The suction fan of a robot vacuum cleaner needs a case that gathers 8 litres of filtered air a second at 600 Pa from an impeller of 23 mm radius and sends it backward along the motor. In mm from the motor's face and axis, the impeller's back is at depth 4.3 and it turns anticlockwise seen from the front; the motor is 27.7 across, with a nose of 8 × 1.5 and M2.5 holes 8 to each side of the axis. A flat plate closes the case at depth 18, with screw holes at (−30.7, 19.2), (37.6, 16) and the two points opposite, and the bin leaves room from 26.6 below to 26.7 above the axis and 53 to each side, but only 43 from 12 above the axis upward, where two tails of the bin's lid swing down as it opens; 60,000 a year.

The height decides the shape. Above and below the impeller only about 3.6 mm is left, wall included, so a single spiral that widens all the way round doesn't fit. Two volutes, half a turn apart, do: each opens from 1.8 mm at top or bottom to 10 mm at the side, where there is room.

Each ends in a port of about 320 mm² through the back plate, from about the impeller's rim outward and clear of the motor. The air leaves at 0.008 / 0.00064 = 12.5 m/s.

The case is moulded in ABS as an open box. Its walls taper from 1.6 mm at the back to 1.1 mm at the open face, which gives the draft. The back plate is 1.5 mm thick, flush with the motor's nose, and leaves 2.8 mm under the impeller for the motor's screw heads. Four ears are cored 1.8 mm for the front plate's 2.2 mm screws.

The model, in FreeCAD:

```python
"""Fan scroll. Two volutes open from 1.8 at top and bottom to 10 at the sides, and each ends in a port that blows back along the motor."""

import math

import FreeCAD as App
import Part
from FreeCAD import Vector

THIN = 1.6
DRAFT = 1.0
DEEP_DRAFT = 0.6
PILOT = {2: 1.6, 2.2: 1.8, 2.6: 2.1}  # holes for thread-forming screws
CLEAR = {2: 2.2, 2.2: 2.5, 2.5: 2.8, 2.6: 3.0, 3: 3.3}
BOSS = {2: 4.4, 2.2: 4.8, 2.6: 5.6}
PLATE = 1.5
FAN_PLATE_Y = (76, 78)
FAN_Y = 96
FAN_NOSE = (8, 1.5)
FAN_SCREWS = 16
VOLUTE, VOLUTE_PORT = [(34, 25.6, 4), (-34, 25.6, 25)], [(32.6, 4, 2), (32.6, 24.2, 2.6), (6, 24.2, 0.6), (18, 15, 10), (23, 4, 2)]  # one of two, half a turn apart
SCROLL_DEPTH, VOLUTE_LUGS = FAN_Y - FAN_PLATE_Y[1], [[(-28, 16.9), (-30.7, 19.2)], [(34, 16), (37.6, 16)]]  # root and screw


def tan(angle):
    return math.tan(math.radians(angle))


def polar(r, angle):
    return r * math.cos(math.radians(angle)), r * math.sin(math.radians(angle))


def swung(plan, angle):
    c, s = polar(1, angle)
    return [(x * c - y * s, x * s + y * c, *r) for x, y, *r in plan]


def grown(plan, by):
    """A rounded rectangle about the origin, larger by that much all round."""
    return [(x + by * math.copysign(1, x), y + by * math.copysign(1, y), r + by) for x, y, r in plan]


def lug(a, b, d, z, grow=0):
    """A tongue from a to b, round about b."""
    a, b = Vector(*a, z), Vector(*b, z)
    way = (b - a).normalize()
    r = d / 2 + grow
    side = Vector(way.y, -way.x, 0) * r
    a = a - way * grow
    return Part.Wire([
        Part.LineSegment(a + side, b + side).toShape(),
        Part.Arc(b + side, b + way * r, b - side).toShape(),
        Part.LineSegment(b - side, a - side).toShape(),
        Part.LineSegment(a - side, a + side).toShape(),
    ])


def sketch(plan, z):
    """The closed outline through corners (x, y, radius)."""
    points, corners, edges = [Vector(x, y, z) for x, y, r in plan], [], []
    for k, (x, y, r) in enumerate(plan):
        here = points[k]
        a = (points[k - 1] - here).normalize()
        b = (points[(k + 1) % len(plan)] - here).normalize()
        half = a.getAngle(b) / 2
        reach = r / math.tan(half)
        middle = here + (a + b).normalize() * (r / math.sin(half) - r)
        corners.append((here + a * reach, middle, here + b * reach))
    for corner, following in zip(corners, [*corners[1:], corners[0]]):
        edges.append(Part.Arc(*corner).toShape())
        edges.append(Part.LineSegment(corner[2], following[0]).toShape())
    return Part.Wire(edges)


def holes(spots, d, z0, z1):
    return [Part.makeCylinder(d / 2, z1 - z0, Vector(x, y, z0)) for x, y in spots]


def pilots(spots, screw, z0, z1):
    """Cored holes for a thread-forming screw that enters at z0, above z1."""
    r, at = PILOT[screw] / 2, z0 - 2
    low, high = [r + tan(DEEP_DRAFT) * (z - at) for z in (z1, z0)]
    return [Part.makeCone(low, high, z0 - z1, Vector(x, y, z1)) for x, y in spots]


def both_sides(*spots):
    return [(side * x, *rest) for x, *rest in spots for side in (1, -1)]


FAN_MOTOR_SCREWS = both_sides((FAN_SCREWS / 2, 0))
SCROLL, SCROLL_EARS = VOLUTE + swung(VOLUTE, 180), [swung(ear, angle) for angle in (0, 180) for ear in VOLUTE_LUGS]
SCROLL_LUGS = [screw for _, screw in SCROLL_EARS]

narrowing = tan(DRAFT) * SCROLL_DEPTH
scroll = Part.makeLoft([
    sketch(grown(SCROLL, THIN / 2), 0),
    sketch(grown(SCROLL, THIN / 2 - narrowing), SCROLL_DEPTH),
], True, True)
ears = [
    Part.makeLoft([
        lug(root, screw, BOSS[2.2] + 0.5, 0),
        lug(root, screw, BOSS[2.2] + 0.5, SCROLL_DEPTH, -narrowing),
    ], True, True)
    for root, screw in SCROLL_EARS
]
scroll = scroll.multiFuse(ears).removeSplitter()

cavity = Part.makeLoft([
    sketch(grown(SCROLL, -THIN / 2), PLATE),
    sketch(grown(SCROLL, -THIN / 2 + tan(DEEP_DRAFT) * (SCROLL_DEPTH - PLATE)), SCROLL_DEPTH),
], True, True)
scroll = scroll.cut(cavity)

for angle in (0, 180):
    port = Part.Face(sketch(swung(VOLUTE_PORT, angle), 0)).extrude(Vector(0, 0, PLATE))
    scroll = scroll.cut(port)

for hole in (
    pilots(SCROLL_LUGS, 2.2, SCROLL_DEPTH, PLATE)
    + holes([(0, 0)], FAN_NOSE[0] + 0.1, 0, PLATE)
    + holes(FAN_MOTOR_SCREWS, CLEAR[2.5], 0, PLATE)
):
    scroll = scroll.cut(hole)

result = scroll
Part.show(result)
```
